A 12 mm rod keeps wafers in their cassette while a rotor turns slowly, and this piece holds the rod's front end, a 6 mm shank 6 mm long, and keeps a 14 mm plastic sleeve on the rod, yet lets it be changed. The rod lies 80.8 mm from the rotor's axis; straight outward from it, the rotor's front ring begins at 23.2 mm, its rear face level with the shank's tip, and has two countersunk holes for M4 screws at 36.2 mm, 12 mm apart, while the nearest other rods, 12 mm thick, stand 58 mm away to either side. At 2,800 rpm rod and sleeve, 0.15 kg together, pull outward on both ends of the rod; the 200 pieces a year are wetted by pure water and may give off no particles or metal ions.

To change the sleeve, the rod's front end must come free without cutting a weld. The lug therefore slips onto the shank, swings behind the ring and is screwed to it from the front. Its far corners swing at 42 mm from the rod, and the nearest other rod leaves 52 mm.

It is laser-cut from 6 mm 316L, as thick as the shank is long. Left plain, it would have no end play: the gap between the rod's shoulder and the ring is 6 mm too, so a sheet 0.1 mm over size, or a little weld shrinkage, would keep the lug from swinging in. Its back is therefore milled 0.5 mm deep within 8 mm of the hole's centre, which clears the rod's shoulder and the sleeve's end. The hole has 0.1 mm of play. The 12 mm arm runs across part of the sleeve's end, which is enough to hold it on the rod. Toward the ring the arm widens to a 22 mm head, with room for two tapped M4 holes, which the model still has as plain 4 mm holes, too wide to tap. Once tapped, it is deburred and electropolished, as burrs and the laser's oxide would shed particles and ions.

At full speed the rod pulls with 0.15 × 0.0808 × 293² = 1,040 N, of which I give the lug half. Its own 29 g add about 260 N. The two screws share 780 N in shear, and on cores of 7.7 mm² that is 51 MPa.

The model, in CadQuery:

```python
"""Rod lug. The wafer rod's front retainer: slid onto its end after the sleeve, swung behind the ring and screwed to it. The origin lies on the rod"""

import cadquery as cq

ROTOR_T = 6
WAFER_D, WAFER_OFFSET, WAFER_GAP = 150, 2.5, 1.3
WAFER_ROD_D = 12
SLEEVE_D = 14
WAFER_ROD_R = WAFER_D / 2 - WAFER_OFFSET + WAFER_GAP + SLEEVE_D / 2
ROD_LUG_HEAD, ROD_LUG_CORNER, LUG_SCREW_Y, LUG_SCREW_PITCH = (22, 10), 4, 117, 12
LUG_SCREW_AT = [(side * LUG_SCREW_PITCH / 2, LUG_SCREW_Y) for side in (-1, 1)]
ROD_SHANK = 6
ROD_PLAY = 0.1
ROD_LUG_RELIEF = (16, 0.5)  # diameter and depth, milled in its back: end play between the rod's shoulder and the ring

(w, h), arm, reach = ROD_LUG_HEAD, WAFER_ROD_D / 2, LUG_SCREW_Y - WAFER_ROD_R

result = (
    cq.Workplane("XY")
    .moveTo(-arm, 0)
    .threePointArc((0, -arm), (arm, 0))
    .lineTo(arm, reach - h)
    .lineTo(w / 2, reach - h + w / 2 - arm)
    .lineTo(w / 2, reach + h / 2)
    .lineTo(-w / 2, reach + h / 2)
    .lineTo(-w / 2, reach - h + w / 2 - arm)
    .lineTo(-arm, reach - h)
    .close()
    .extrude(-ROTOR_T)
    .edges("|Z")
    .edges("not <Y")
    .fillet(ROD_LUG_CORNER)
    .faces(">Z")
    .workplane(origin=(0, 0, 0))
    .hole(ROD_SHANK + ROD_PLAY)
    .pushPoints([(x, reach) for x, _ in LUG_SCREW_AT])
    .hole(4)
    .faces("<Z")
    .workplane(origin=(0, 0, 0))
    .circle(ROD_LUG_RELIEF[0] / 2)
    .cutBlind(-ROD_LUG_RELIEF[1])
)
```
